- The frame member under a glass cabinet's pivoted door. 500 a year, black, indoors.
- Datum: mid-length, outer face y = 0, underside z = 0. It fills 440 mm between two corner blocks and continues their faces, 12 wide and 36 high.
- Each block has a prong 8.6 wide and 21.3 high, from z = 3, reaching 26.3 into the end. It is tapped M4 from below, 22 from the end, for a countersunk screw.
- Door pivot at x = 205.5, y = 6: a bush of 8 mm, 11.5 long below its 11 mm flange, which rests on the top. It brings 90 N down and, when the open door is pushed at mid-height, 810 N sideways.
- A magnetic catch sits on the inner face with two M3 x 8 screws at x = -191 and -161, z = 29.5. Its foot is 3 thick.
- An 18 mm deck lies at z = 2.5, its edge at y = 13, held from below by 3.5 mm countersunk wood screws at x = ±150, y = 23.5.
- The plinth below begins at y = 25 and carries the rail.

A constant section with a few holes is an extrusion: 6063-T6, sawn, drilled in a jig, tapped and powder coated. The bush's hole and the M3 threads are plugged against the powder, which would narrow the one and clog the others.

The pivot decides the top. It is closed and 5 mm thick, so 810 N bears on the bush's hole at 810 / (8 x 5) = 20 MPa. A 1.5 mm web below, ending at z = 24.5, holds the bush's lower end and stays clear of the prong.

Between top and web is a cavity only 6 mm wide. That leaves 3 mm side walls, enough thread for the catch's M3 screws. Lower down the walls thin to 1.5 mm round a 9 mm hollow for the prongs. The floor is 3 mm, to take the M4 countersinks.

A flange 2.5 mm thick reaches in to y = 29.5. It carries the deck, takes its screws and overlaps the plinth by 4.5 mm.

CAD program (CadQuery, mm):

```python
"""Lower door rail."""

import cadquery as cq

WIDTH = 500
POST = 30
RAIL_H = 36
RAIL_T, WALL, RAIL_FLOOR, EDGE_R = 12, 1.5, 3, 0.5
CHANNEL_D, DOOR_RAIL_TOP = 10, 5  # from the top face down to the web, and the thickness of the closed top that bears the pivot
FLANGE, FLANGE_T, PANEL_SCREW, PANEL_PITCH = 17.5, 2.5, 23.5, 300  # the deck is screwed to the flange
RAIL_SCREW = 22
M4_CLEAR = 4.5
M4_HEAD = 9
M3 = 3
MID, SPAN = RAIL_T / 2, WIDTH - 2 * POST
RAIL_WEB = RAIL_H - CHANNEL_D - WALL
DOOR_GAP = 4
SHOE_L = 45
PIVOT_PITCH = 24
BUSH_D = 8
FITTING_X = -176
CATCH_PITCH = 30
CATCH_DROP = 6.5
DOOR_W = SPAN - 2 * DOOR_GAP
SHOE_X = (DOOR_W - SHOE_L) / 2
PIVOT_X = SHOE_X + PIVOT_PITCH / 2
WOOD_CLEAR = 4
WOOD_HEAD = 7.2

# Hollow for the prongs, a flange for the deck, and a closed, thick-walled top.
profile = [
    (0, 0),
    (RAIL_T + FLANGE, 0),
    (RAIL_T + FLANGE, FLANGE_T),
    (RAIL_T, FLANGE_T),
    (RAIL_T, RAIL_H),
    (0, RAIL_H),
]
top_pocket = (
    cq.Workplane("YZ")
    .center(MID, RAIL_H - CHANNEL_D)
    .rect(RAIL_T - 2 * RAIL_FLOOR, CHANNEL_D - DOOR_RAIL_TOP, centered=(True, False))
    .extrude(SPAN / 2, both=True)
    .edges("|X")
    .fillet(EDGE_R)
)
hollow = (
    cq.Workplane("YZ")
    .center(MID, RAIL_FLOOR)
    .rect(RAIL_T - 2 * WALL, RAIL_WEB - RAIL_FLOOR, centered=(True, False))
    .extrude(SPAN / 2, both=True)
)
rail = (
    cq.Workplane("YZ")
    .polyline(profile)
    .close()
    .extrude(SPAN / 2, both=True)
    .edges("|X")
    .fillet(EDGE_R)
    .cut(top_pocket)
    .cut(hollow)
)

rail = (
    rail.faces("<Z")
    .workplane(origin=(0, MID, 0))
    .rarray(SPAN - 2 * RAIL_SCREW, 1, 2, 1)
    .cskHole(M4_CLEAR, M4_HEAD, 90, depth=2 * RAIL_FLOOR)
    .faces("<Z")
    .workplane(origin=(0, PANEL_SCREW, 0))
    .rarray(PANEL_PITCH, 1, 2, 1)
    .cskHole(WOOD_CLEAR, WOOD_HEAD, 90, depth=FLANGE_T)
    .faces(">Z")
    .workplane(origin=(PIVOT_X, MID, RAIL_H))
    .hole(BUSH_D, CHANNEL_D + 2 * WALL)
)

catch_holes = (
    cq.Workplane("XZ", origin=(FITTING_X, RAIL_T, RAIL_H - CATCH_DROP))
    .rarray(CATCH_PITCH, 1, 2, 1)
    .circle(M3 / 2)
    .extrude(MID)
)

result = rail.cut(catch_holes)
```
